- Stops a battery drawer as it is pushed home, and holds the fixed half of its connector.
- Datum: the drawer's tail face when shut, on the centre line, at the level of the steel floor that this part stands on.
- Two rubber buffers, 25 mm across and 12 thick, fill the gap between tail and stop. They sit 64 mm to each side, 33 up.
- Connector: centre 44 mm up; body 56 × 20, which floats 2 mm each way; flange on the side away from the drawer, with two M4 screws 74 apart.
- Floor: M5 threads 35 mm behind the datum, at 60 and 80 to each side.
- Room: 190 mm wide between walls; the floor ends 62 mm behind the datum.
- Load: a drawer slammed at 1 m/s, up to 3 kN by estimate.
- Needed: 200 a year.

A 3 kN blow, 33 mm above the floor, wants to tip the stop over backward. An angle with its foot pointing away from the drawer resists that best. The foot runs 25 mm beyond the screws, so they pull with 3,000 × 33 / 25 = 3,960 N, or 990 N each.

The foot bends most at the screw line. In 5 mm S235, 180 mm wide less four holes, that makes about 155 MPa. At 3 mm it would be about 430, and the foot would yield.

The piece is laser cut and bent once, with its face 12 mm behind the drawer's tail and 67 mm high. The window for the connector is 61 × 25: the body, its float and half a millimetre more on each side. The M4 threads are cut straight into the 5 mm sheet.

The floor holes are 6.6 mm for M5 screws, so the stop can be shifted a little before it is tightened.

The part in OpenSCAD (millimetres):

```openscad
// End stop. z = 0 is the top of the floor. The shut drawer's tail lies at y = 150, and y runs away from the drawer.

$fn = 96;
eps = 0.01;

LEFT = -1;
RIGHT = 1;
SIDES = [LEFT, RIGHT];
CLEARANCE_6 = 6.6;
PLATE_T = 4;
BAY_T = 3;
BAY_Z = 129;
BAY_FLOOR = BAY_Z + BAY_T;
TRAY_END = 146;
RUBBER_STOP_H = 12;
END_STOP_T = 5;
END_STOP_W = 180;
END_STOP_H = 67;
END_STOP_FOOT = 48;
END_STOP_Y = TRAY_END + PLATE_T + RUBBER_STOP_H;
END_STOP_HOLES = [for (side = SIDES, x = [60, 80]) [side * x, END_STOP_Y + 23]];
PLUG_Z = 176;
PLUG_PITCH = 74;
PLUG_BODY = [56, 20];
PLUG_FLOAT = 2;
PLUG_WINDOW = [for (size = PLUG_BODY) size + 2 * PLUG_FLOAT + 1];

function arc(c, r, from, to, steps = 24) =
    [for (i = [0:steps]) let (a = from + (to - from) * i / steps) c + r * [cos(a), sin(a)]];

// The section of a sheet bent into an L, with its outer corner at the origin. r: inside radius.
module bent(foot, h, t, r) {
    c = [r + t, r + t];
    polygon(concat(
        [[0, h]],
        arc(c, r + t, 180, 270),
        [[foot, 0], [foot, t]],
        arc(c, r, 270, 180),
        [[t, h]]
    ));
}

module plug_cut_out() {
    corner = 2;
    offset(r = corner)
        square([PLUG_WINDOW[0] - 2 * corner, PLUG_WINDOW[1] - 2 * corner], center = true);
    for (side = SIDES)
        translate([side * PLUG_PITCH / 2, 0])
            circle(d = 4);
}

difference() {
    translate([0, END_STOP_Y, 0])
        rotate([90, 0, 90])
            linear_extrude(END_STOP_W, center = true)
                bent(END_STOP_FOOT, END_STOP_H, END_STOP_T, END_STOP_T);

    for (p = END_STOP_HOLES)
        translate([p[0], p[1], -eps])
            cylinder(d = CLEARANCE_6, h = END_STOP_T + 2 * eps);

    translate([0, END_STOP_Y + END_STOP_T / 2, PLUG_Z - BAY_FLOOR])
        rotate([90, 0, 0])
            linear_extrude(END_STOP_T + 2 * eps, center = true)
                plug_cut_out();
}
```
